- Closes the housing of a thyristor power module, holds two busbar nuts and guides two firing plugs.
- Datum: centre of the cooling face; x toward the common terminal, z up; mm.
- Case rim at z 34.5: body 69 x 50, necks 25.5 wide reaching x -46.2 and +49. Inside the 1 mm rim (1.7 at the nose) runs a ledge 1 wide (3.3 at the nose), 1.5 deep.
- At the nose, a strap with its top at z 32 leaves a 19.1 wide gap in the rim.
- Two upright straps, 18.5 x 2, pass through at (18, 19.5) and (-18, -19.5), then fold inward, undersides at z 50.
- Under them, at (±18, 0): loose M8 nuts. Bolts reach z 40; pushes reach 200 N.
- Earthed plate: top at z 34.3.
- Tabs, 2.8 x 0.8: x -41.6, y ±3.3 and ±8.4; shoulders end at z 36.1.
- Plugs: 6 x 10, with a 0.7 rib beside the outer tab, facing the middle.
- Gel is poured in after closing.
- 30,000 a year.

Everything the cover needs opens up or down, so it is injection-moulded without undercuts, in flame-retardant glass-filled PBT with walls near 2 mm, but 3 mm round the nuts and down to 1 mm round the wells.

- **Joint:** a 1.3 mm lip drops inside the case rim, with 0.2 mm for the bond. A tongue at the nose closes the gap to 0.1 mm over the strap.
- **Straps:** the slots are 19.1 x 2.3 mm, flared 0.8 mm below so the straps find them. Their inner top edges are eased for the fold.
- **Nuts:** hexagonal pockets 13.3 mm across flats stop them turning. The bolt room ends at z 38, 2 mm below the longest bolt, on a closed 2 mm floor. Without it, the bolt would face the earthed plate 5.7 mm away.
- **Push:** 200 N on a 105 mm² seat is 1.9 MPa; bending of the roof is to be tested.
- **Plugs:** the wells are 6.4 mm wide. A reversed plug measures 6.7 mm over its rib and won't enter. The well floors trap the tab shoulders with 0.4 mm play.
- **Gel:** it enters by one 3.5 mm hole while air leaves by another; the folded straps cover both.

The part in CadQuery (millimetres):

```python
"""Cover."""

import math
import cadquery as cq

BASE_W = 50
SEAM_Z, BODY_L, NECK_W, NECK_R, CORNER_R = 34.5, 69, 25.5, 5, 0.8
TAIL_X, NOSE_X = -46.2, 48.3
DRAFT = 1
LEAN = math.tan(math.radians(DRAFT))
WALL, RIM, LIP_H, GLUE = 2, 1, 1.5, 0.2
COVER_INSET, EAVE_Z, TOP_Z, BEVEL_X, BEVEL_Y = 0.2, 47.5, 49, 1.5, 3.5
CEILING_Z = 46.5
DECK_Z, WELL_L, WELL_W, WELL_Y, KEY = 45.5, 6.4, 10.4, 5.9, 1.3
WELL_Z, WELL_FLOOR = 38, 1.5
STRAP_T = 2
STRAP_PLAY = 0.3
PAD_W = 18.5
PAD_HOLE = 9
POLE_X, PAD_Z, RISER_Y = 18, 52, 19.5
SLOT_W, ANVIL, SLOT_LEAD = STRAP_T + STRAP_PLAY, 0.5, 0.8  # the slot's edge is eased under the fold, and flared below
FILLER_D, FILLER_Y = 3.5, 14.3  # gel goes in under one pad and air comes out under the other
PAD1_Z = 32
POCKET_AF, POCKET_H, BOLT_ROOM, BOSS_WALL = 13.3, 7.3, 14, 3
TAB_W = 2.8
TAB_T = 0.8
TAB_X = -41.6
GATE_Y, CATHODE_Y = 3.3, 8.4
TAB_YS = (CATHODE_Y, GATE_Y, -GATE_Y, -CATHODE_Y)  # K1, G1, G2, K2


def plan(inset, tail=TAIL_X, inset_y=None):
    """The housing's outline: a body with a neck at each end, or at the nose only."""
    inset_y = inset_y or inset
    half, end = BODY_L / 2 - inset, NOSE_X - inset
    body_y, neck_y = BASE_W / 2 - inset_y, NECK_W / 2 - inset_y
    side = [(-half, body_y), (half, body_y), (half, neck_y), (end, neck_y)]
    if tail:
        side = [(tail + inset, neck_y), (-half, neck_y)] + side
    points = [(x, -y) for x, y in side] + side[::-1]
    necks = cq.selectors.BoxSelector((-BODY_L / 2, -BASE_W / 3, -1), (BODY_L / 2, BASE_W / 3, 1))
    return (
        cq.Sketch()
        .polygon(points + points[:1])
        .vertices(-necks)
        .fillet(CORNER_R)
        .reset()
        .vertices(necks)
        .fillet(NECK_R + inset)
        .reset()
    )


def hexagon(x, across_flats):
    r = across_flats / 2 / math.cos(math.radians(30))
    angles = [math.radians(30 + 60 * i) for i in range(6)]
    points = [(x + r * math.cos(a), r * math.sin(a)) for a in angles]
    return cq.Sketch().polygon(points + points[:1])


def drafted(outline, start, end, draft=DRAFT):
    """An outline drawn from one height to another, narrowing by the mould's draft."""
    return cq.Workplane("XY", origin=(0, 0, start)).placeSketch(outline).extrude(end - start, taper=draft)


def nut_pocket(x, pad_z, top, wall=0):
    """A nut's hexagon with the blind room for its bolt; with a wall, the boss round them."""
    floor = min(wall, WALL)
    nut = drafted(hexagon(x, POCKET_AF + 2 * wall), top, pad_z - STRAP_T - POCKET_H - floor, DRAFT / 2)
    bolt = cq.Sketch().push([(x, 0)]).circle(PAD_HOLE / 2 + floor)
    return nut.union(drafted(bolt, top, pad_z - BOLT_ROOM - floor, DRAFT / 2))


def span(x0, x1, width):
    return cq.Sketch().push([((x0 + x1) / 2, 0)]).rect(x1 - x0, width)


eave, inner, lip_z = COVER_INSET + (EAVE_Z - SEAM_Z) * LEAN, COVER_INSET + WALL, SEAM_Z - LIP_H + GLUE

# takes a two-way firing plug, keyed at the cathode tab
well = cq.Sketch().push([(TAB_X, WELL_Y)]).rect(WELL_L, WELL_W)
key_x, key_tip = TAB_X + WELL_L / 2, KEY / math.sqrt(2)
key = cq.Sketch().polygon(
    [
        (key_x + key_tip, CATHODE_Y),
        (key_x - KEY, CATHODE_Y + key_tip + KEY),
        (key_x - KEY, CATHODE_Y - key_tip - KEY),
        (key_x + key_tip, CATHODE_Y),
    ]
)
wells = drafted(well, DECK_Z, WELL_Z).union(drafted(key, DECK_Z, WELL_Z))
wells = wells.union(wells.mirror("XZ"))

roof = plan(eave + BEVEL_X, None, inset_y=eave + BEVEL_Y)
cover = (
    cq.Workplane("XY", origin=(0, 0, EAVE_Z))
    .placeSketch(plan(eave, None), roof.moved(cq.Location(cq.Vector(0, 0, TOP_Z - EAVE_Z))))
    .loft(ruled=True)
    .union(drafted(plan(COVER_INSET, None), SEAM_Z, EAVE_Z))
    .union(drafted(plan(COVER_INSET), SEAM_Z, DECK_Z))
    .union(drafted(plan(RIM + GLUE), SEAM_Z, lip_z))
)
for tail, z in (TAIL_X, WELL_Z - WELL_FLOOR), (None, CEILING_Z):
    cover = cover.cut(drafted(plan(inner, tail), lip_z, z))
cover = (
    cover.cut(drafted(span(TAB_X + WELL_L / 2 + WALL, 0, NECK_W - 2 * WALL), WELL_Z - WELL_FLOOR, DECK_Z - WALL))
    .union(drafted(span(NOSE_X - inner, NOSE_X - COVER_INSET, PAD_W), SEAM_Z, PAD1_Z + GLUE / 2))  # closes the gap over terminal 1
    .cut(wells)
)
for x in POLE_X, -POLE_X:
    cover = (
        cover.union(nut_pocket(x, PAD_Z, CEILING_Z, BOSS_WALL))
        .union(drafted(hexagon(x, POCKET_AF + 2 * WALL), TOP_Z, PAD_Z - STRAP_T))  # the pad's seat
        .cut(nut_pocket(x, PAD_Z, PAD_Z - STRAP_T))
    )

fillers = (
    cq.Workplane("XY", origin=(0, 0, CEILING_Z))
    .pushPoints([(POLE_X, FILLER_Y), (-POLE_X, -FILLER_Y)])
    .circle(FILLER_D / 2)
    .extrude(TOP_Z - CEILING_Z)
)
slots = (
    cq.Workplane("XY", origin=(0, 0, CEILING_Z))
    .pushPoints([(POLE_X, RISER_Y), (-POLE_X, -RISER_Y)])
    .rect(PAD_W + 2 * STRAP_PLAY, SLOT_W)
    .extrude(TOP_Z - CEILING_Z)
)
cover = cover.cut(fillers).cut(slots)


def under_slot(edge):
    c = edge.Center()
    return (
        abs(c.z - CEILING_Z) < 0.01
        and abs(abs(c.x) - POLE_X) < PAD_W / 2 + 1
        and abs(abs(c.y) - RISER_Y) < SLOT_W
    )


def under_fold(edge):
    c = edge.Center()
    return abs(c.z - TOP_Z) < 0.01 and abs(abs(c.y) - (RISER_Y - SLOT_W / 2)) < 0.01


cover = cover.edges().filter(under_slot).chamfer(SLOT_LEAD)
cover = cover.edges().filter(under_fold).chamfer(ANVIL)

tabs = (
    cq.Workplane("XY", origin=(0, 0, WELL_Z - WELL_FLOOR))
    .pushPoints([(TAB_X, y) for y in TAB_YS])
    .rect(TAB_W + 2 * STRAP_PLAY, TAB_T + 2 * STRAP_PLAY)
    .extrude(WELL_FLOOR)
)
result = cover.cut(tabs)
```
